Where a drone's arm folds, three electric leads come out of the inner tube through a round hole. This piece closes the hole and holds the leads, so that folding doesn't tug at their plug.

- Hole: 28 mm at its outer face, 28.2 mm at the inner. The wall's outer face leans by 0.6°, so the wall is 3.9 mm thick above the hole and 3.6 mm below it.
- Behind the wall: the inner tube, 37 mm in bore, with its axis 3 mm above the hole's centre.
- Leads, from the hole's centre: two of 4.5 mm, 4 mm below and 2.9 mm to each side; one of 2.5 mm, 0.4 mm above.
- With the arm locked, a flat metal face stands in front of the wall, 2.1 mm from it above the hole and 2.4 mm below. It is flat from 27 mm diameter outward, and the joint must be sealed against it. Its room ends at 33 mm diameter.
- It is fitted by hand from outside, after the leads and their plug have passed.
- Spray, washing water, sun. 3,600 a year.

Rubber can seal, grip and snap in as one moulding, and EPDM stands water and sun.

The body is 28.2 mm in diameter, so the hole squeezes it lightly at its outer end. A 32.6 mm flange stops it outside and a 30 mm lip catches behind the wall. The back is hollowed 2.5 mm deep inside that lip, which leaves a ring, 3 mm thick at its end and 4.3 mm at the lip, that can bend inward as it is pushed through.

On the flange stands a bead, from 29 mm to 32.6 mm at its foot. Flange and bead together are 2.7 mm high. The metal face leaves them 2.1 mm at the top and 2.4 mm at the bottom, so locking the arm squeezes them by 0.6 mm and 0.3 mm.

The three holes are 4 mm for the two thick leads and 2.2 mm for the thin one, which is 0.5 mm and 0.3 mm under the leads' own sizes, so that they grip. Holes of the leads' own sizes would hardly grip, as the wall squeezes the body by less than 1%. The bung is slit to each of them, so it goes on after the plug is through. How much pull this grip holds has to be tested.

The model, in build123d:

```python
"""Lead bung. Grips the arm's three leads, shuts the inner tube, and seals the locked joint with its bead; z runs out along the arm, from 4 mm in front of the wall's inner face, and x points up; the origin is on the hole's axis. It is slit to each hole, which isn't drawn"""

from build123d import *

KNUCKLE_SEAT = 4
BUNG_D, BUNG_Z, BUNG_BEAD = 28, -3, (14.5, 16.3, 2.5)   # the hole's diameter, and its centre's height over the tube's axis; the bead's inner and outer radius, and its top
BUNG_LEADS = [(4.5, 2.9, -7), (4.5, -2.9, -7), (2.5, 0, -2.6)]   # diameter and place, from the tube's axis
BUNG_HOLES = {4.5: 4, 2.5: 2.2}      # by the lead's diameter; they are smaller, so that they grip


def outline(points, plane=Plane.XY, corner=0):
    area = sum(a[0] * b[1] - a[1] * b[0] for a, b in zip(points, points[1:] + points[:1]))
    with BuildSketch(plane) as sketch:
        Polygon(*(points if area > 0 else points[::-1]), align=None)
        if corner:
            fillet(sketch.vertices(), corner)
    return sketch.sketch


def spun(points, axis=Axis.Z, mode=Mode.ADD):
    """Revolves (radius, place along the axis) points."""
    section = outline(points, Plane.XZ) if axis == Axis.Z else outline([(x, r) for r, x in points])
    return revolve(section, axis, mode=mode)


def rod(d, start, end, mode=Mode.ADD, end_d=None):
    """A cylinder or cone between two points."""
    way = Vector(end) - Vector(start)
    plane = Plane(start, z_dir=way)
    return add(Solid.make_cone(d / 2, end_d / 2, way.length, plane) if end_d else Solid.make_cylinder(d / 2, way.length, plane), mode=mode)


def bore(d, start, end, end_d=None):
    return rod(d, start, end, Mode.SUBTRACT, end_d)


BUNG_FLANGE = (-0.2, 1.3)

r, back, (inside, outside, top) = BUNG_D / 2, -KNUCKLE_SEAT, BUNG_BEAD
with BuildPart() as part:
    spun([(0, back + 1), (r - 3.5, back + 1), (r - 3, back - 1.5), (r, back - 1.5), (r + 1, back), (r + 0.1, back), (r + 0.1, BUNG_FLANGE[0]), (outside, BUNG_FLANGE[0]),
          (outside, BUNG_FLANGE[1]), (outside - 0.5, top), (inside + 0.5, top), (inside, BUNG_FLANGE[1]), (0, BUNG_FLANGE[1])])
    for d, y, z in BUNG_LEADS:
        bore(BUNG_HOLES[d], (z - BUNG_Z, y, back), (z - BUNG_Z, y, top))

result = part.part
```
